- Visible front of a rack unit, 438.4 wide and 44 high; 2,000 a year, indoors.
- Datum: mid-width, front face, underside; mm.
- Sockets end flush with the face. Width × height at (x, z): jacks 31×12.4 (−154, 13.8) and 15.8×12.4 (−119, 13.8); USB A 14.6×7.2 at x −74.3/−48.1/−21.9, z 12; USB mini-B 7.7×3.9 (−95.8, 9.55).
- 36 lamps, 3 across, tips 1 behind the face: z 28.4/34.4; 17 columns from x −159 at 11.1 pitch, one at x 119.
- Reset button, 3.5 across, 2.8 behind the face at (−179.5, 11.8); pressed only with a pin.
- A steel frame is spot-welded behind, located by jig plugs through the socket windows.
- Spring fingers on the sockets' shields earth on the bare edges of the frame's windows, 1.8 behind the face; these windows are as large as the panel's.
- Cover's top starts at y 14.6; its tongues reach under the panel from y 8.1, top z 42.8, flat from y 12.
- Chassis floor starts at y 11.6.

The panel has to look clean, frame the sockets and hold down the cover's front edge. It is 1.2 mm galvanised steel, turret-punched, with top and bottom lips folded back. Powder goes on the outside after the frame is welded in, with plugs in the socket windows: their edges must stay bare for the shields' earth fingers.

The top lip is 14 mm deep. It covers about 2 mm of each tongue's flat and stops 0.6 mm short of the cover. The bottom lip is 11 mm and leaves the same seam to the floor. That seam absorbs bend errors and powder.

Each socket window is 0.5 mm larger all round, for example 32 × 13.4 mm for the double jack. The mini-B window follows the socket's stepped shape, so no wide gap shows beside it.

Lamp holes are 3 mm, the size of the domes that sit at their backs. The reset hole is 2 mm: a pin passes, a fingertip doesn't.

The part in FreeCAD (millimetres):

```python
"""Front panel."""

import math

import FreeCAD as App
import Part
from FreeCAD import Vector

WIDTH = 438.4
HEIGHT = 44
T = 1.2
R = 1.2
TOP_LIP, BOTTOM_LIP = 14, 11
HALF = WIDTH / 2
STANDOFF_H, PCB = 6, 1.6
DECK = STANDOFF_H + PCB  # top of the boards
RESET_X, RESET_H, RESET_D = -179.5, 4.2, 2
TWIN_X, CONSOLE_X, MINI_X = -154, -119, -95.8
USB_X = [-74.3 + 26.2 * i for i in range(3)]
USB_W = 14.6
USB_H = 7.2
USB_AXIS = 4.4
MINI_W = 7.7
MINI_H = 3.9
LAMP_X, LAMP_PITCH, LINK_X, LAMP_ROWS, LAMP_D = -159, 11.1, 119, (34.4, 28.4), 3
LAMP_COLUMNS = [LAMP_X + LAMP_PITCH * i for i in range(17)] + [LINK_X]  # power, 16 ports, LAN
LAMPS = [(x, z) for z in LAMP_ROWS for x in LAMP_COLUMNS]
PLAY = 0.5  # round a socket in its window, enough for bends, weld and powder
CONSOLE, TWIN = (15.8, 12.4, 16, 1, 1), (31, 12.4, 16, 2, 1)
FRONT_WINDOWS = ([(x, DECK + j[1] / 2, j[0] + 2 * PLAY, j[1] + 2 * PLAY, 0) for x, j in ((TWIN_X, TWIN), (CONSOLE_X, CONSOLE))]
                 + [(x, DECK + USB_AXIS, USB_W + 2 * PLAY, USB_H + 2 * PLAY, 1.5) for x in USB_X])
MINI_WINDOW = (MINI_X, DECK + MINI_H / 2)
INTO = Vector(0, 1, 0)  # from the front into the case


def bent_strip():
    """The section of a bent strip, from its outside corners, counter-clockwise."""
    bend = R + T
    outer = bend * (1 - math.sqrt(0.5))  # middle of the outside arc
    inner = T + R * (1 - math.sqrt(0.5))  # middle of the inside arc

    def line(*points):
        return Part.LineSegment(*[Vector(-HALF, y, z) for y, z in points]).toShape()

    def arc(*points):
        return Part.Arc(*[Vector(-HALF, y, z) for y, z in points]).toShape()

    return Part.Face(Part.Wire([
        line((TOP_LIP, HEIGHT), (bend, HEIGHT)),
        arc((bend, HEIGHT), (outer, HEIGHT - outer), (0, HEIGHT - bend)),
        line((0, HEIGHT - bend), (0, bend)),
        arc((0, bend), (outer, outer), (bend, 0)),
        line((bend, 0), (BOTTOM_LIP, 0)),
        line((BOTTOM_LIP, 0), (BOTTOM_LIP, T)),
        line((BOTTOM_LIP, T), (bend, T)),
        arc((bend, T), (inner, inner), (T, bend)),
        line((T, bend), (T, HEIGHT - bend)),
        arc((T, HEIGHT - bend), (inner, HEIGHT - inner), (bend, HEIGHT - T)),
        line((bend, HEIGHT - T), (TOP_LIP, HEIGHT - T)),
        line((TOP_LIP, HEIGHT - T), (TOP_LIP, HEIGHT)),
    ]))


def holes(d, places):
    return [Part.makeCylinder(d / 2, T, Vector(x, 0, z), INTO) for x, z in places]


def window(x, z, w, h, r):
    opening = Part.makeBox(w, T, h, Vector(x - w / 2, 0, z - h / 2))
    if not r:
        return opening
    corners = [e for e in opening.Edges if abs(e.tangentAt(e.FirstParameter).y) > 0.99]
    return opening.makeFillet(r, corners)


def mini_outline(grow):
    """USB mini-B: wide above, narrow below."""
    w, h = MINI_W / 2 + grow, MINI_H / 2 + grow
    return [(-w, h), (-w, 0.5), (0.6 - w, -0.3), (0.6 - w, -h), (w - 0.6, -h), (w - 0.6, -0.3), (w, 0.5), (w, h)]


panel = bent_strip().extrude(Vector(WIDTH, 0, 0))
for row in FRONT_WINDOWS:
    panel = panel.cut(window(*row))
mini = [Vector(MINI_WINDOW[0] + x, 0, MINI_WINDOW[1] + z) for x, z in mini_outline(PLAY)]
panel = panel.cut(Part.Face(Part.makePolygon(mini + mini[:1])).extrude(INTO * T))
panel = panel.cut(holes(LAMP_D, LAMPS))
panel = panel.cut(holes(RESET_D, [(RESET_X, DECK + RESET_H)]))

result = panel
Part.show(result)
```
